- Connects a cross brace to a landing leg of a cargo drone. The brace carries the parcel and the battery.
- Datum: where the two axes cross; x outward along the brace, y across.
- Brace: tube of 16 mm outside, ending at x = -14, with a 4.5 mm cross hole along y at x = -23.
- Leg: tube of 18 mm outside that must not be drilled here. It leans 14.1° from square to the brace, its upper end toward the brace.
- A separate strap closes round the leg's outer side. It has 3.4 mm holes at y = ±14.5, and M3 x 16 screws whose heads sit 8.4 mm outside the leg's axis.
- Loads at 2 g: 76 N downward in a pull-up; 95 N outward from the leg in a firm landing.
- Outdoors; 1,200 a year.

As the leg may not be drilled, the joint has to hold by friction, so this part is half a clamp. I mill it from 6061: socket and ears end on, then the leg's saddle with the part tilted by 14.1°.

The saddle stops 0.4 mm short of the leg's axis, so the strap pulls on the tube before the ears meet. The ears are tapped M3 and take about 7 mm of screw. At 0.5 N m the two screws pull 1,660 N, far above the leg's 95 N. With friction of 0.15 on both sides they hold about 500 N against sliding, for a load of 76 N.

The brace enters a 16.2 mm socket, 18 mm deep, and is held by a cross bolt. Because the leg leans in, the metal between socket and saddle thins to 2.6 mm at the top, which is why the socket goes no deeper.

The body is 23 mm square with round corners; only the ears spread to 36 mm.

CAD program (CadQuery, mm):

```python
"""Brace end. From the leg's axis; the brace lies toward -x."""

import math
import cadquery as cq

TUBE_PLAY = 0.2
LEAD_IN = 0.4
M4_CLEAR = 4.5
FITTING_ROUND = 9
STRUT_R = 218
STRUT_PIVOT = 12
SADDLE_T = 10
STRAP_GAP = 0.4
EAR_OUT = 5.5
EAR_END = 3.5
STRUT_OUT = STRUT_R * math.cos(math.radians(30)) + STRUT_PIVOT / 2
TEE_AT = 52
LEG_D = 18
LEG_X = STRUT_OUT * math.cos(math.radians(30)) - TEE_AT / 2
LEG_Y = STRUT_OUT / 2 + TEE_AT * math.cos(math.radians(30))
KNEE_Z = 420
SKID_X = 250
HEEL_Y = 290
SKID_Z = 19.4
BRACE_D = 16
BRACE_END_W = 23
BRACE_EAR = 9
BRACE_SEAT = 14
BRACE_BOLT = 23
BRACE_MOUTH = 32
KNEE, HEEL = cq.Vector(LEG_X, LEG_Y, KNEE_Z), cq.Vector(SKID_X, HEEL_Y, SKID_Z)
SHIN = (HEEL - KNEE).normalized()
BRACE_SKEW = math.degrees(math.asin(SHIN.x))


def socket(diameter, depth):
    """The room of a bore that runs down from z = 0, with its lead-in."""
    r = diameter / 2
    return (
        cq.Workplane("XZ")
        .polyline([(0, 0), (r + LEAD_IN, 0), (r, -LEAD_IN), (r, -depth), (0, -depth)])
        .close()
        .revolve(360, (0, 0, 0), (0, 1, 0))
    )


def rounded_bar(width, height, radius, start, length):
    return (
        cq.Workplane("YZ", origin=(start, 0, 0))
        .rect(width, height)
        .extrude(length)
        .edges("|X")
        .fillet(radius)
    )


def brace_end_ears():
    length = BRACE_EAR + 5
    return (
        rounded_bar(BRACE_END_W, BRACE_END_W, FITTING_ROUND - 1, -BRACE_EAR, length)
        .union(rounded_bar(LEG_D + 2 * (EAR_OUT + EAR_END), SADDLE_T + 2, 3, -BRACE_EAR, length))
        .edges("|X")
        .filter(lambda e: 5 < abs(e.Center().y) < BRACE_END_W / 2 - 0.01)
        .fillet(4.5)
    )


ear = LEG_D / 2 + EAR_OUT

# z up the leg, x out of the saddle
on_leg = (
    cq.Workplane("XY")
    .circle(LEG_D / 2)
    .extrude(BRACE_END_W, both=True)
    .union(
        cq.Workplane("XY")
        .box(LEG_D, 4 * ear, 2 * BRACE_END_W, centered=(False, True, True))
        .translate((-STRAP_GAP, 0, 0))
    )
    .union(
        cq.Workplane("YZ")
        .pushPoints([(ear, 0), (-ear, 0)])
        .circle(3 / 2)
        .extrude(-BRACE_SEAT)
    )
    .rotate((0, 0, 0), (0, 1, 0), -BRACE_SKEW)
)

brace_socket = (
    socket(BRACE_D + TUBE_PLAY, BRACE_MOUTH - BRACE_SEAT)
    .rotate((0, 0, 0), (0, 1, 0), -90)
    .translate((-BRACE_MOUTH, 0, 0))
)

bolt = (
    cq.Workplane("XZ", origin=(-BRACE_BOLT, 0, 0))
    .circle(M4_CLEAR / 2)
    .extrude(BRACE_END_W, both=True)
)

end = (
    rounded_bar(BRACE_END_W, BRACE_END_W, FITTING_ROUND - 1, -BRACE_MOUTH, BRACE_MOUTH + 5)
    .union(brace_end_ears())
    .cut(on_leg)
    .cut(brace_socket)
    .cut(bolt)
)

result = end
```
